At each end of a servo motor's stator, the coils turn round the teeth and must be kept off the steel and out of the rotor's bore. The stack is 80 mm across and 48 mm in the bore, with 12 teeth 6.4 mm wide; its slots run from 25.3 to 34.8 mm radius, with mouths of 2.2 mm. Three 2.1 mm holes on a 74.8 mm circle are free for locating. Paper slot liners, 0.2 mm thick, stand 3 mm out of the stack. The coils lie between 25.8 and 34.3 mm radius, with heads up to 8.2 mm above the stack, and at one end a 76 mm ring-shaped circuit board must rest 11 mm above it. The front end passes through a 78.5 mm bore. The supply is 400 V, and the winding is dipped in resin. 6,000 a year, the same at both ends.

Twelve spokes, a rim and locating pegs in one insulating piece mean injection moulding, here in flame-retardant PBT with 30% glass. The mould parts at the face that lies on the stack.

The base is 3 mm thick, so the liners end flush with it and the wire never touches steel. Its spokes are 6.2 mm wide, 0.1 mm back from the teeth on each side, so they don't block the liners. On each spoke a cheek about 1 mm thick and 5.5 mm high stands inside the coil and keeps it out of the bore. The outer wall, 72 mm inside and 76 mm outside, rises to 11 mm; it surrounds the coil heads and carries the board. Wall and cheeks have 1° of draft. Three 1.8 mm pegs set the angle. At 77 mm the base clears the 78.5 mm bore.

The part in CadQuery (millimetres):

```python
"""End insulator."""

from math import cos, radians, sin, tan
import cadquery as cq

DRAFT = 1
STATOR_BORE = 48
SLOTS = 12
TOOTH_W, TIP_AT, YOKE_AT, SLOT_MOUTH, SLOT_R = 6.4, 25.3, 34.8, 2.2, 0.5
PEG_D = 1.8
PEG_PCD = 74.8
PEG_LEN = 3
INSULATOR_T, INSULATOR_H, INSULATOR_D, INSULATOR_WALL_D, CHEEK_H = 3, 11, 77, 72, 5.5


def slot_outline(inset=0.0):
    """One stator slot, between the teeth at 0 and 30 degrees."""
    side, tip, yoke = TOOTH_W / 2 + inset, TIP_AT + inset, YOKE_AT - inset
    middle = radians(180 / SLOTS)
    half = [(tip, tip * tan(middle)), (tip, side), (yoke, side), (yoke, yoke * tan(middle))]
    c, s = cos(2 * middle), sin(2 * middle)
    other = [(u * c + v * s, u * s - v * c) for u, v in half[2:0:-1]]
    return (
        cq.Workplane("XY")
        .polyline(half + other)
        .close()
        .extrude(INSULATOR_T)
        .edges("|Z")
        .filter(lambda e: abs(e.Center().y - e.Center().x * tan(middle)) > 0.1)
        .fillet(SLOT_R - inset)
    )


def slot_mouth(inset=0.0, start=TIP_AT - 3):
    """The slot's opening to the bore, outward from the radius start."""
    return (
        cq.Workplane("XY")
        .box(5, SLOT_MOUTH - 2 * inset, INSULATOR_T, centered=(False, True, False))
        .translate((start, 0, 0))
        .rotate((0, 0, 0), (0, 0, 1), 180 / SLOTS)
    )


slot = slot_outline(-0.1).union(slot_mouth(-0.1)).val()
insulator = (
    cq.Workplane("XY")
    .circle(INSULATOR_D / 2)
    .circle(STATOR_BORE / 2 + 0.1)
    .extrude(INSULATOR_T)
    .polarArray(0, 0, 360, SLOTS)
    .eachpoint(lambda loc: slot.moved(loc), combine="cut")
)

rim, lean = INSULATOR_WALL_D / 2, (INSULATOR_H - INSULATOR_T) * tan(radians(DRAFT))
wall = (
    cq.Workplane("XZ")
    .polyline([
        (rim + 2, INSULATOR_T),
        (rim + 2 - lean, INSULATOR_H),
        (rim + lean, INSULATOR_H),
        (rim, INSULATOR_T + 0.5),
        (rim, INSULATOR_T),
    ])
    .close()
    .revolve(360, (0, 0, 0), (0, 1, 0))
)

# a cheek on each tooth keeps its coil out of the bore
cheeks = (
    cq.Workplane("XY", origin=(0, 0, INSULATOR_T))
    .polarArray(TIP_AT - 0.6, 0, 360, SLOTS)
    .rect(0.96, 8)
    .extrude(CHEEK_H, taper=DRAFT)
)

peg = cq.Solid.makeCone(PEG_D / 2 - 0.1, PEG_D / 2, PEG_LEN)
pegs = (
    cq.Workplane("XY", origin=(0, 0, -PEG_LEN))
    .polarArray(PEG_PCD / 2, 0, 360, 3)
    .eachpoint(lambda loc: peg.moved(loc), combine=True)
)

result = insulator.union(wall).union(cheeks).union(pegs)
```
